The foot of a floor-mounted robot arm; everything above turns on it about a vertical axis. Datum: floor level on that axis, x forward, z up, mm.
- Floor: three M16 anchors at (236, 0) and (−79, ±191).
- Reducer output: Ø180, face at z 105, nine M12 threads on 146, first 20° from −x. A cable sleeve, bore 38, has a collar of Ø61 × 3 under that face. Oil drains from the face at radius 73, 96° from +x.
- Stop pin Ø20, pivoted on an 8 mm pin at (0, −181, 90), swings 19° either way and stands up past z 156.
- Connector plate 232 × 140 behind, at x −290, centred at z 78. Lid 126 × 232 at z 156, centred at x −221. A board of 76 × 160 lies under the lid.
- The reducer's case (Ø250) turns above z 117, the arm above z 163.
- Loads: 3,920 Nm overturning, 2,450 Nm about the axis.
- Metal dust; 300 a year.

The base joins a round reducer seat, a connector box, a stop and three feet. One sand casting in ductile iron does that stiffly, and 300 a year pay for the pattern.

The anchors' shortest lever is 236 + 79 = 315 mm, so the worst pull is 3,920 / 0.315 = 12.4 kN. Each foot is 30 mm thick and tied to the skirt by two gussets, with the nut between them. A socket for its 24 mm flats is up to 33 mm across, and the anchor may stand 1.25 mm off centre in its 18.5 mm hole, which asks for 35.5 mm. So the gap at its floor and the spot face are 36 mm wide; 32 would be 3.5 too narrow. The foot is 52 mm wide, which leaves each gusset about 7 mm beside the nut. The anchors end 100 mm above the floor, 52 past the nut on its washer, where an ordinary socket has room for about 10: their designer is asked to end them at 55.

The skirt is egg-shaped, 360 wide, with walls that its draft thins from 14.4 mm at the floor to 13 mm near the top, and runs out to the front foot. Under the reducer lies a 27 mm plate. The M12 screws go up through it from inside, so a Ø176 opening in the floor lets them in, with a recess for a cover.

The stop pin swings in a slot of 21 × 67 in a horn at the side, whose ends take the blow. Oil leaves by a cross bore to a plug outside. Floor, rear, lid face and reducer seat are machined.

CAD program (CadQuery, mm):

```python
"""Base."""

import math
import cadquery as cq


def polar(radius, angle):
    return radius * math.cos(math.radians(angle)), radius * math.sin(math.radians(angle))


def grid(xs, ys):
    return [(x, y) for x in xs for y in ys]


def oblong(width, height, r, x=0, y=0):
    """The corner circles of a rounded rectangle."""
    return [(x + i * (width / 2 - r), y + j * (height / 2 - r), r) for i, j in ((1, -1), (1, 1), (-1, 1), (-1, -1))]


PITCH = {3: 0.5, 5: 0.8}
PLUG, PLUG_PITCH, PLUG_SPOT = 10, 1, 18
STOCK = 3
MOST_STOCK = 5.5
DRAFT = math.tan(math.radians(1.6))
LEAD_IN = 0.8
PILOT_DEPTH = 4
GASKET = 1
SHEET = 3
SOCKET_PLATE = 4
MARK = 3
MARK_DEPTH = 1
DRAIN_ANGLE = 96
DRAIN_RADIUS = 73
DRAIN = 6
BASE_TOP, BASE_RING, BASE_WALL = 109, 180, 15
SKIRT = [(0, 0, BASE_RING), (34, 0, 168), (120, 0, 90), (34, 0, 168)]  # egg-shaped, with its point at the front foot
SKIRT_SHOULDER, SKIRT_TOP, SKIRT_LEAN, GUSSET_TOP, GUSSET_GAP, GUSSET_SLOPE = 80, 106, 27, 102, 36, 0.68  # the gap and the anchor's spot face let a 24 mm socket in
FEET, FOOT_HEIGHT, FOOT_RADIUS, ANCHOR_HOLE, ANCHOR_SPOT = [(236, 0), (-79, 191), (-79, -191)], 30, 26, 18.5, 36
DOWEL = 6
FOOT_DOWELS = [(x * (1 - 22 / math.hypot(x, y)), y * (1 - 22 / math.hypot(x, y))) for x, y in FEET]
BOX_REAR, BOX_FRONT, BOX_HALF, BOX_TOP = -290, -142, 125, 156
HORN, STOP_X, STOP_Z, STOP_SWING = (50, 100), 181, 90, 19
STOP_PIN = 20
STOP_PIVOT = (8, 40)
STOP_SLOT = 21
STOP_SLOT_FLOOR = 76
STOP_REACH = (BOX_TOP - STOP_Z) * math.tan(math.radians(STOP_SWING)) + STOP_PIN / 2 / math.cos(math.radians(STOP_SWING))
LID_CENTRE = -221
LID_OPENING = (98, 196)
PANEL_OPENING = (196, 108)
SUMP_OPENING, SUMP_PLATE, SUMP_DEPTH, SUMP_FLOOR = 176, 210, 7, 17
EARTH_GRIP = 1.6  # a serrated washer bites through the paint under the ring terminal
BRIDGE_X, BRIDGE_TOP = -138, 37
BOARD_THICK = 1.6
BOARD_SEAT = 20
BASE_PARTING = -STOCK
OUTPUT, OUTPUT_FACE = 180, BASE_TOP - PILOT_DEPTH
OUTPUT_1_SEAT = OUTPUT_FACE - 25
OUTPUT_SINK = 3
Z_AXIS = ((0, 0, 0), (0, 0, 1))


def belt(circles, z=0, grow=0):
    """The outline that a belt takes round circles (x, y, r) in counter-clockwise order."""
    circles = [(x, y, r + grow) for x, y, r in circles]
    normals = []
    for (ax, ay, ar), (bx, by, br) in zip(circles, circles[1:] + circles[:1]):
        normals.append(math.atan2(by - ay, bx - ax) - math.acos((ar - br) / math.hypot(bx - ax, by - ay)))
    outline = cq.Workplane("XY", origin=(0, 0, z))
    for k, (x, y, r) in enumerate(circles):
        before = normals[k - 1]
        sweep_angle = (normals[k] - before) % math.tau
        start, middle, end = [
            (x + r * math.cos(before + f * sweep_angle), y + r * math.sin(before + f * sweep_angle)) for f in (0, 0.5, 1)
        ]
        outline = outline.lineTo(*start) if k else outline.moveTo(*start)
        outline = outline.threePointArc(middle, end)
    return outline.close()


def slab(circles, levels):
    """A drafted body: the outline at each (z, growth), joined by straight flanks."""
    return cq.Workplane(obj=cq.Solid.makeLoft([belt(circles, z, grow).val() for z, grow in levels], True))


def drafted(circles, z0, z1, edge=0):
    """A body that is widest at z0 and has draft towards z1, where its edge is rounded."""
    shape = slab(circles, [(z0, 0), (z1, -DRAFT * abs(z1 - z0))])
    return shape.edges(">Z" if z1 > z0 else "<Z").fillet(edge) if edge else shape


def rod(d, z0, z1):
    return cq.Workplane("XY", origin=(0, 0, z0)).circle(d / 2).extrude(z1 - z0)


def blended(body, other, radius):
    """Joins two bodies and rounds the inside corner between them."""
    parts = (body.val(), other.val())

    def in_corner(edge):
        middle = cq.Vertex.makeVertex(*edge.positionAt(0.5).toTuple())
        return all(middle.distance(part) < 0.01 for part in parts)

    return body.union(other).edges().filter(in_corner).fillet(radius)


def tap(body, face, spots, d, length, grip):
    """Blind tapped holes for screws that pass the grip before their thread holds."""
    pitch = PITCH[d]
    return (
        body.copyWorkplane(face)
        .pushPoints(spots).hole(d, length + 2 * pitch - grip)
        .pushPoints(spots).hole(d - pitch, length + 5 * pitch - grip)
    )


def base_foot():
    """Two gussets rise from the foot to the skirt's shoulder, with the anchor between them."""
    floor = FOOT_HEIGHT + STOCK
    slope = (
        cq.Workplane("XZ", origin=(0, 50, 0))
        .polyline([(7, floor), (50, floor), (50, BOX_TOP), (7 - GUSSET_SLOPE * (BOX_TOP - floor), BOX_TOP)])
        .close()
        .extrude(100)
    )
    return (
        drafted([(0, 0, FOOT_RADIUS), (-72, 0, 41)], BASE_PARTING, GUSSET_TOP)
        .cut(slope)
        .cut(drafted(oblong(200, GUSSET_GAP + 4, 6, -30), GUSSET_TOP, floor, edge=3))
    )


def base_outside():
    top = BASE_TOP + STOCK
    skirt = slab(SKIRT, [(BASE_PARTING, 0), (SKIRT_SHOULDER, -2.5), (SKIRT_TOP, -SKIRT_LEAN)])
    skirt = skirt.edges().filter(lambda e: abs(e.Center().z - SKIRT_SHOULDER) < 0.01).fillet(24)
    skirt = skirt.edges(">Z").fillet(16)
    collar = (
        cq.Workplane("XZ")
        .polyline([(0, SKIRT_TOP), (112, SKIRT_TOP), (108, top), (0, top)])
        .close()
        .revolve(360, (0, 0, 0), (0, 1, 0))
    )
    body = blended(skirt.union(collar), drafted(oblong(150, 2 * BOX_HALF + 2, 12, -140), BASE_PARTING, 100, edge=10), 8)

    box_outline = oblong(BOX_FRONT - BOX_REAR + MOST_STOCK, 2 * BOX_HALF + 6, 12, (BOX_FRONT + BOX_REAR - MOST_STOCK) / 2)
    body = body.union(drafted(box_outline, BASE_PARTING, BOX_TOP + STOCK, edge=3))
    foot = base_foot()
    for x, y in FEET:
        body = body.union(foot.rotate(*Z_AXIS, math.degrees(math.atan2(y, x))).translate((x, y, 0)))
    return body.union(drafted(oblong(*HORN, 14, STOP_X), BASE_PARTING, BOX_TOP + STOCK, edge=2).rotate(*Z_AXIS, -90))


def base_room():
    ceiling = OUTPUT_1_SEAT - 2
    panel = (
        cq.Workplane("XY", origin=(BOX_REAR + 10, 0, 78))
        .box(40, *PANEL_OPENING)
        .edges("|X")
        .fillet(12)
    )
    bridge = (
        cq.Workplane("XY", origin=(BRIDGE_X, 0, 0))
        .box(40, 8, BRIDGE_TOP, centered=(True, True, False))
        .cut(cq.Workplane("XY", origin=(BRIDGE_X, 0, 0)).box(20, 8, BRIDGE_TOP - 8, centered=(True, True, False)))
    )
    bosses = cq.Workplane("XY", origin=(LID_CENTRE, 0, 0)).rarray(64, 144, 2, 2).circle(6).extrude(BOARD_SEAT)
    return (
        belt(SKIRT, SUMP_FLOOR, -BASE_WALL).extrude(ceiling - SUMP_FLOOR)
        .edges(">Z").fillet(16)
        .union(belt(oblong(170, 2 * BOX_HALF - 24, 10, -190), SUMP_FLOOR - 6).extrude(ceiling - 1 - (SUMP_FLOOR - 6)))
        .union(belt(oblong(LID_OPENING[0] + 16, 2 * BOX_HALF - 22, 10, LID_CENTRE), SUMP_FLOOR - 7).extrude(BOX_TOP - 14 - (SUMP_FLOOR - 7)))
        .union(belt(oblong(*LID_OPENING, 12, LID_CENTRE), 100).extrude(BOX_TOP + STOCK - 100))
        .union(panel)
        .union(rod(SUMP_OPENING, BASE_PARTING, SUMP_FLOOR))
        .cut(bridge)
        .cut(bosses)
    )


# Machined faces
base = (
    base_outside()
    .cut(base_room())
    .intersect(cq.Workplane("XY", origin=(BOX_REAR, 0, 0)).box(600, 600, BOX_TOP, centered=(False, True, False)))
    .cut(rod(230, BASE_TOP, BASE_TOP + 10))
)

# The pilot recess, with a lead-in chamfer at its mouth, and the bolt circle of the reducer's output
output_seat = (
    cq.Workplane("XZ")
    .polyline([
        (0, OUTPUT_1_SEAT - OUTPUT_SINK), (22, OUTPUT_1_SEAT - OUTPUT_SINK), (22, OUTPUT_FACE - 3), (31, OUTPUT_FACE - 3),
        (31, OUTPUT_FACE), (OUTPUT / 2, OUTPUT_FACE), (OUTPUT / 2, BASE_TOP - LEAD_IN), (OUTPUT / 2 + LEAD_IN, BASE_TOP), (0, BASE_TOP),
    ])
    .close()
    .revolve(360, (0, 0, 0), (0, 1, 0))
)
output_heads = cq.Workplane(cq.Plane((0, 0, OUTPUT_1_SEAT - OUTPUT_SINK), (1, 0, 0), (0, 0, -1)))
base = (
    base.cut(output_seat)
    .copyWorkplane(output_heads)
    .polarArray(146 / 2, 0, 360, 9)
    .cboreHole(13.5, 20, OUTPUT_SINK, OUTPUT_FACE - OUTPUT_1_SEAT + OUTPUT_SINK)
)

# Sump plate and feet
base = (
    base.cut(rod(SUMP_PLATE + 2, 0, SUMP_DEPTH))
    .copyWorkplane(cq.Workplane("XY", origin=(0, 0, SUMP_FLOOR)))
    .polarArray(194 / 2, 30, 360, 6)
    .hole(5, SUMP_FLOOR - SUMP_DEPTH)
    .copyWorkplane(cq.Workplane("XY", origin=(0, 0, BASE_TOP)))
    .pushPoints(FEET)
    .cboreHole(ANCHOR_HOLE, ANCHOR_SPOT, BASE_TOP - FOOT_HEIGHT, BASE_TOP)
    .copyWorkplane(cq.Workplane("XY", origin=(0, 0, FOOT_HEIGHT + STOCK)))
    .pushPoints(FOOT_DOWELS)
    .hole(DOWEL, FOOT_HEIGHT + STOCK)
)

# Tapped holes of the measuring board, the lid, the socket panel and the earth
measuring = cq.Workplane("XY", origin=(LID_CENTRE, 0, BOARD_SEAT))
lid = cq.Workplane("XY", origin=(LID_CENTRE, 0, BOX_TOP))
panel = cq.Workplane(cq.Plane((BOX_REAR, 0, 78), (0, -1, 0), (-1, 0, 0)))
earth = cq.Workplane(cq.Plane((LID_CENTRE + LID_OPENING[0] / 2 + 8, 0, 108), (0, 1, 0), (-1, 0, 0)))
base = tap(base, measuring, grid((-32, 32), (-72, 72)), 3, 8, BOARD_THICK)
base = tap(base, lid, grid((-56, 56), (-107, 0, 107)), 5, 12, GASKET + SHEET)
base = tap(base, panel, grid((-107, 0, 107), (-62, 62)), 5, 12, GASKET + SOCKET_PLATE)
base = tap(base, earth, [(0, 0)], 5, 10, EARTH_GRIP)

# The slot and the pivot of the stop
stop_slot = (
    belt(oblong(STOP_SLOT, 2 * STOP_REACH, STOP_PIN / 2, STOP_X), STOP_SLOT_FLOOR)
    .extrude(BOX_TOP - STOP_SLOT_FLOOR)
    .rotate(*Z_AXIS, -90)
)
stop_pivot = (
    cq.Workplane("XZ", origin=(0, -STOP_X + STOP_PIVOT[1] / 2 + 1, STOP_Z))
    .circle(STOP_PIVOT[0] / 2)
    .extrude(STOP_PIVOT[1] / 2 + 1 + HORN[0] / 2)
)
base = base.cut(stop_slot).cut(stop_pivot)

# The drain: spot face, thread and a drilled way that ends in the drill's point
drain_r = (PLUG - PLUG_PITCH) / 2
drain = (
    cq.Workplane("XY", origin=(155, 0, 92))
    .polyline([
        (-83 - 0.6 * drain_r, 0), (-83, drain_r), (-9, drain_r), (-9, PLUG / 2),
        (0, PLUG / 2), (0, PLUG_SPOT / 2), (22, PLUG_SPOT / 2), (22, 0),
    ])
    .close()
    .revolve(360, (0, 0, 0), (1, 0, 0))
    .rotate(*Z_AXIS, DRAIN_ANGLE)
)
base = base.cut(drain).cut(rod(DRAIN, 92, BASE_TOP).translate((*polar(DRAIN_RADIUS, DRAIN_ANGLE), 0)))

# The witness mark
mark = (
    cq.Workplane("XZ", origin=(0, -165.5, BOX_TOP))
    .polyline([(0, -MARK_DEPTH - 0.3 * MARK), (MARK / 2, -MARK_DEPTH), (MARK / 2, 1), (0, 1)])
    .close()
    .revolve(360, (0, 0, 0), (0, 1, 0))
)
result = base.cut(mark)
```
